Loose A4 sheets need a place inside the front cover of a ring binder, standing upright, at least 100 mm deep and visible. Design the piece that holds them there.

The cover panel is 260 mm wide and 318 mm high, with 4 mm outer corners. Its inside is white soft PVC film over a 2 mm board. Along every edge, the hinge included, runs a flat land 1 mm wide where film can be welded by high frequency. From there the surface climbs 1 mm over the next 1.5 mm, up to the board. Measure heights from the panel's bottom edge.

With the binder shut, the steel rings stop only 1 mm from this surface, so there is little room for thickness. Sheets go in and out daily, indoors. We make 500,000 binders a year, with one of these in each.

The piece has to weld to soft PVC and show what is behind it, so it is clear PVC film. At 0.2 mm it leaves about 0.8 mm to the shut rings.

It spans the full 260 mm panel and is welded on the 1 mm lands at the bottom and both sides. The top edge stays free. That edge lies 130 mm up, which gives 129 mm of depth above the weld, and an A4 sheet still stands out far enough to be gripped. The inside width of 258 mm takes a 210 mm sheet easily.

The film follows the slope from land to board and the panel's rounded corners. It is cut oversize where it meets the rim, and the stroke that welds it also trims it. The free edge stays clear of the die, so it must be cut clean beforehand.

The model, in FreeCAD:

```python
"""Inner pocket, in its place on the open cover. The origin is the middle of the spine, halfway up, in the weld plane;
the panel's bottom edge is at y = -159, and z points out of the cover's inside."""

import FreeCAD as App
import Part
from FreeCAD import Vector

HEIGHT, PANEL, SPINE = 318, 260, 41  # widths run to the hinge centres
CORNER = 4
BOARD, FILM, CLEAR = 2, 0.25, 0.2  # greyboard, white film, clear film
LAND, SLOPE = 1, 1.5  # weld round each panel, and the film's run from there up to the board
POCKET_H = 130
WIDTH = 2 * PANEL + SPINE
PANEL_X = (PANEL + SPINE) / 2
INSET = LAND + SLOPE
COVER = BOARD + 2 * FILM


def outline(inset, z):
    """A panel's rounded outline, drawn in by the inset."""
    x, y = PANEL / 2 - CORNER, HEIGHT / 2 - CORNER
    centres = [(x, y), (-x, y), (-x, -y), (x, -y)]
    arcs = [
        Part.makeCircle(
            CORNER - inset, Vector(cx - PANEL_X, cy, z), Vector(0, 0, 1), 90 * i, 90 * (i + 1)
        )
        for i, (cx, cy) in enumerate(centres)
    ]
    edges = []
    for arc, following in zip(arcs, arcs[1:] + arcs[:1]):
        start = arc.valueAt(arc.LastParameter)
        end = following.valueAt(following.FirstParameter)
        edges += [arc, Part.makeLine(start, end)]
    return Part.Wire(edges)


def relief(lift):
    """Half the cover from the weld plane up to a layer of film, with the pad over the pocket's board."""
    sheet = Part.makeBox(WIDTH, HEIGHT, lift, Vector(-WIDTH / 2, -HEIGHT / 2, 0))
    upright = [e for e in sheet.Edges if e.BoundBox.ZLength > lift / 2]
    sheet = sheet.makeFillet(CORNER, upright)
    pad = Part.makeLoft([outline(LAND, lift), outline(INSET, lift + BOARD / 2)], True, True)
    return sheet.fuse(pad).removeSplitter()


height = POCKET_H
foot = -HEIGHT / 2

result = (
    relief(FILM + CLEAR)
    .cut(relief(FILM))
    .common(
        Part.makeBox(
            PANEL, 2 * height, 2 * COVER, Vector(-PANEL_X - PANEL / 2, foot - height, -COVER)
        )
    )
)
Part.show(result)
```
